This is the lower of two hub plates on a 4.3 kg quadcopter; the other lies 28.5 mm above. Datum: hub centre, x across, y aft; arms at 45°.

Per arm, at radii 105 and 127: M2.5 bolts 11 either side of the arm's line and an M2 bolt on it, through clamps 28 wide. Speed controllers: M2 on that line at 69 and 89.
M2.5: standoffs (±58, ±26), power board (±31, ±11).
M2: radio underneath (±10, 6), 33 x 24, sheds 5 W into the plate.
2.2 thread-forming: covers (±45, ±86) and (±63.5, ±40), camera pedestal (±20.5, -4 and 26), antenna pod (±6, -85).
Grommet for a 22 x 8 slot at (0, 23.5). An antenna lead drops at (11, -52).
Cover walls: x ±68.2 at the flanks; x ±50.2 and y ±91.2 at the ends.

Each arm brings 6.1 N m at radius 105. Outdoors, 150 a year.

The plate is a hole pattern with an outline round it, so I cut it by laser from 1.52 mm 7075-T6 sheet and anodise it. Each arm gets a lobe 30 wide, enough for its 28 mm clamps, out to radius 131. The two plates take the arm's bending as a pair: 6.1 N m over 28.5 mm is 214 N. Across a row of bolt holes the lobe keeps 22.4 mm, or 34 mm², so the stress is only 6 MPa.

The edges stop at 68 and 91, which leaves the covers 0.2 mm. Holes are 2.7 for M2.5, 2.2 for M2 and 2.5 for the thread-forming screws. Five windows with 5 mm corners save weight, and the front one, 34 x 20 at (0, -52), also passes the antenna lead. I leave the metal whole over the radio, so that its heat can spread.

CAD program (build123d, mm):

```python
"""Bottom plate."""

import math
from build123d import *

CLEAR = {2: 2.2, 2.5: 2.7, 3: 3.4}  # clearance holes by thread
TAPPER_CLEAR = 2.5
SHEET = 1.52
ARM_ANGLES = (-45, 45, 135, 225)
INNER_CLAMP_R = 105
OUTER_CLAMP_R = 127
ROOT_CLAMP_RS = (INNER_CLAMP_R, OUTER_CLAMP_R)
BOLT_PITCH = 22
HUB_X, HUB_Y, NOSE_X, LOBE_W, LOBE_R, PLATE_CORNER = 68, 91, 50, 30, 131, 2  # plan
END_BOSSES, SIDE_BOSSES = [(x, -86) for x in (-45, 45)], [(63.5, y) for y in (-40, 40)]
COVER_SCREWS = [(s * x, s * y) for s in (1, -1) for x, y in END_BOSSES + SIDE_BOSSES]
STANDOFFS = [(x, y) for x in (-58, 58) for y in (-26, 26)]
BOTTOM_WINDOWS = [(-52, 0, 18, 34), (52, 0, 18, 34), (0, -52, 34, 20), (-25, 74, 18, 20), (25, 74, 18, 20)]
WINDOW_RADIUS = 5
CABLE_SLOT = (0, 23.5, 22, 8)
PDB_HOLES = [(x, y) for x in (-31, 31) for y in (-11, 11)]
ESC_R = 79
ESC_SCREW_PITCH = 20
RADIO_Y = 6
RADIO_SCREW_PITCH = 20
POD_Y = -80
POD_SCREWS = [(-6, -5), (6, -5)]
GIMBAL_Y = 11
PEDESTAL_SCREWS = [(x, y) for x in (-20.5, 20.5) for y in (-15, 15)]


def outline(points, plane=Plane.XY, radius=0):
    """A sketch through the points, with its corners rounded."""
    turning = sum(a[0] * b[1] - b[0] * a[1] for a, b in zip(points, points[1:] + points[:1]))
    with BuildSketch(plane) as shape:
        Polygon(*(points if turning > 0 else points[::-1]), align=None)
        if radius:
            fillet(shape.vertices(), radius)
    return shape.sketch


def on_arms(r, across=0):
    """The same place on all four arms, in plan."""
    return [(Vector(r, across).rotate(Axis.Z, a).X, Vector(r, across).rotate(Axis.Z, a).Y) for a in ARM_ANGLES]


def hub_plan():
    """A cross with a lobe under each arm."""
    shift = LOBE_W / math.sqrt(2)
    tips = [on_arms(LOBE_R, s * LOBE_W / 2)[1] for s in (-1, 1)]
    quarter = [(HUB_X, HUB_X - shift), *tips, (NOSE_X, NOSE_X + shift), (NOSE_X, HUB_Y)]
    half = quarter + [(-x, y) for x, y in quarter[::-1]]
    return outline(half + [(-x, -y) for x, y in half], radius=PLATE_CORNER)


ESC_SCREWS = [p for s in (-1, 1) for p in on_arms(ESC_R + s * ESC_SCREW_PITCH / 2)]
RADIO_SCREWS = [(s * RADIO_SCREW_PITCH / 2, RADIO_Y) for s in (-1, 1)]
ROOT_BOLTS = [p for r in ROOT_CLAMP_RS for p in on_arms(r)]
HANGER_SCREWS = [(x, GIMBAL_Y + y) for x, y in PEDESTAL_SCREWS] + [(x, POD_Y + y) for x, y in POD_SCREWS]
windows = BOTTOM_WINDOWS + [CABLE_SLOT]
holes = [(CLEAR[2.5], PDB_HOLES), (CLEAR[2], ESC_SCREWS + RADIO_SCREWS + ROOT_BOLTS), (TAPPER_CLEAR, HANGER_SCREWS)]

clamp_bolts = [p for r in (INNER_CLAMP_R, OUTER_CLAMP_R) for s in (-1, 1) for p in on_arms(r, s * BOLT_PITCH / 2)]
shared = [(CLEAR[2.5], clamp_bolts + STANDOFFS), (TAPPER_CLEAR, COVER_SCREWS)]
with BuildPart() as plate:
    with BuildSketch():
        add(hub_plan())
        for x, y, w, l in windows:
            with Locations((x, y)):
                RectangleRounded(w, l, min(WINDOW_RADIUS, l / 3), mode=Mode.SUBTRACT)
        for d, places in shared + holes:
            with Locations(*places):
                Circle(d / 2, mode=Mode.SUBTRACT)
    extrude(amount=SHEET)

result = plate.part
```
